In each direct-drive motor of a cargo drone, one fixed part must hold the bearings and the stator. Datum: rotor axis, top of the mounting plate; z up, in mm.
- Plate: 5.5 mm holes at x ±42, y ±28.5, for M5 screws from below. Its openings, x by y: 30 x 34 at (0, ±46), 14 x 34 at (60, 0), 22 x 60 at (-64, 0), and a round one of 37 at the axis.
- Two bearings, 20 x 42 x 12. The upper one's top lies at z 50; the lower one stands on a spring washer at z 2, and must be free to slide.
- Stator: bore 76, from z 16 to 42. Its coils reach down to z 10 between radii 46 and 62.
- Three 6.5 mm leads at 9 mm pitch leave the coils toward -x, close above the plate.
- The spinning bell's roof is at z 54.
- Load: 578 N of lift, 43 N m peak torque.
- The windings need cooling air; rain gets in.
- Make 400 a year.

Both bearings and the stator must share one axis, or the air gap varies. Turning the carrier from 6061 bar puts both bearings in one bore of 42.02 mm, with the stator's seat concentric to it.

Lift pushes the upper bearing up, so the bore ends there in a solid 2 mm lip with a 37 mm hole. Its root offers π x 42 x 2 = 264 mm² against 578 N, only 2 MPa. The lower bearing can slide in the same bore. The top ends at z 52, 2 mm under the bell.

The base is 8 mm thick out to radius 56, where the four M5 threads are, and stays 2 mm below the coils. Beyond that it thins to 4 mm. A 26 mm notch passes the three leads. Air comes through a 22 mm hole at (56, 0) and two windows, 30 x 18 mm at (0, ±54), over the plate's openings; about 1270 mm² stays open. Four more 22 mm holes in place of the windows, 22 degrees to either side of the y axis, would make 1900 mm² in all, but the plate would cover most of those four and leave only 500 open. Six curved slots between bearing housing and stator seat save mass and leave narrow webs. The plate shuts four of them below, or nearly so, and these would hold rain. A groove 4 mm wide and 2 mm deep, turned in the underside at radius 30, joins all six, so that they drain through the two that lie over the plate's openings.

The part in build123d (millimetres):

```python
"""Stator carrier. The upper bearing is bonded under a lip that takes the thrust. The lower one slides in the same bore, preloaded by a wave washer. The top of the mounting plate is at z = 30 here."""

from build123d import *

CUT = Mode.SUBTRACT
CORNERS = [(1, 1), (1, -1), (-1, 1), (-1, -1)]
ARM_Z = 716
DECK_Z = 689
CLAMP_H = ARM_Z - DECK_Z
CLAMP_SCREW = 28.5
POD_CLAMP_X = 42
PLATE_T = 3
MOTOR_Z = CLAMP_H + PLATE_T
BEARING_D = 42
BEARING_W = 12
BEARING_GAP = 24
WAVE_H = 2
BEARING_TOP = MOTOR_Z + WAVE_H + 2 * BEARING_W + BEARING_GAP
STATOR_BORE = 76
STATOR_Z = 46
STATOR_H = 26
CARRIER_D, CARRIER_T, CARRIER_RIM, CARRIER_LIP, LEAD_NOTCH = 140, 8, (56, 4), 37, (-44, 26)  # rim: from this radius, so thick
CARRIER_VENTS, CARRIER_CORES = [(56, 0, 22), (0, 54, 30, 18), (0, -54, 30, 18)], (30, 12, 12)  # vents: over the plate's openings
CARRIER_DRAIN = (4, 2)  # width and depth of the groove that joins the cores below


def four(x, y):
    return [(sx * x, sy * y) for sx, sy in CORNERS]


def turned(profile, axis=Axis.Z):
    """A round piece from its half section: (radius, z) about Z, or (x, radius) about X."""
    with BuildPart() as piece:
        with BuildSketch(Plane.XZ):
            Polygon(*profile, align=None)
        revolve(axis=axis)
    return piece.part


def drilled(holes):
    """A sketch of round holes, each (x, y, diameter), and windows, each (x, y, length, width)."""
    with BuildSketch() as sketch:
        for x, y, *size in holes:
            with Locations((x, y)):
                Circle(size[0] / 2) if len(size) == 1 else RectangleRounded(*size, min(min(size) / 4, 14))
    return sketch.sketch


POD_SCREWS = four(POD_CLAMP_X, CLAMP_SCREW)
CARRIER_OUTSIDE = [
    (CARRIER_D / 2, MOTOR_Z), (CARRIER_D / 2, MOTOR_Z + CARRIER_RIM[1]), (CARRIER_RIM[0], MOTOR_Z + CARRIER_RIM[1]), (CARRIER_RIM[0], MOTOR_Z + CARRIER_T),
    (STATOR_BORE / 2 + 4, MOTOR_Z + CARRIER_T), (STATOR_BORE / 2 + 4, STATOR_Z),
    (STATOR_BORE / 2 - 0.02, STATOR_Z), (STATOR_BORE / 2 - 0.02, STATOR_Z + STATOR_H - 1), (STATOR_BORE / 2 - 1, STATOR_Z + STATOR_H),
    (BEARING_D / 2 + 3, STATOR_Z + STATOR_H), (BEARING_D / 2 + 3, BEARING_TOP + 2)]
HOUSING_R = BEARING_D / 2 + 0.01  # H7

with BuildPart() as carrier:
    add(turned([*CARRIER_OUTSIDE, (CARRIER_LIP / 2, BEARING_TOP + 2), (CARRIER_LIP / 2, BEARING_TOP), (HOUSING_R, BEARING_TOP),
                (HOUSING_R, MOTOR_Z + 0.5), (HOUSING_R + 0.5, MOTOR_Z)]))
    with BuildSketch(Plane.XY.offset(MOTOR_Z)):
        add(drilled([*CARRIER_VENTS, *[(*p, 5) for p in POD_SCREWS]]))
        with Locations((LEAD_NOTCH[0] - 20, 0)):
            RectangleRounded(40, LEAD_NOTCH[1], 6)
    extrude(amount=CARRIER_T, mode=CUT)
    with BuildSketch(), PolarLocations(0, CARRIER_CORES[2] // 2):
        SlotArc(Edge.make_circle(CARRIER_CORES[0], start_angle=0, end_angle=360 / CARRIER_CORES[2]), CARRIER_CORES[1])
    extrude(amount=BEARING_TOP, mode=CUT)
    with BuildSketch(Plane.XY.offset(MOTOR_Z)):
        Circle(CARRIER_CORES[0] + CARRIER_DRAIN[0] / 2)
        Circle(CARRIER_CORES[0] - CARRIER_DRAIN[0] / 2, mode=CUT)
    extrude(amount=CARRIER_DRAIN[1], mode=CUT)

result = carrier.part
```
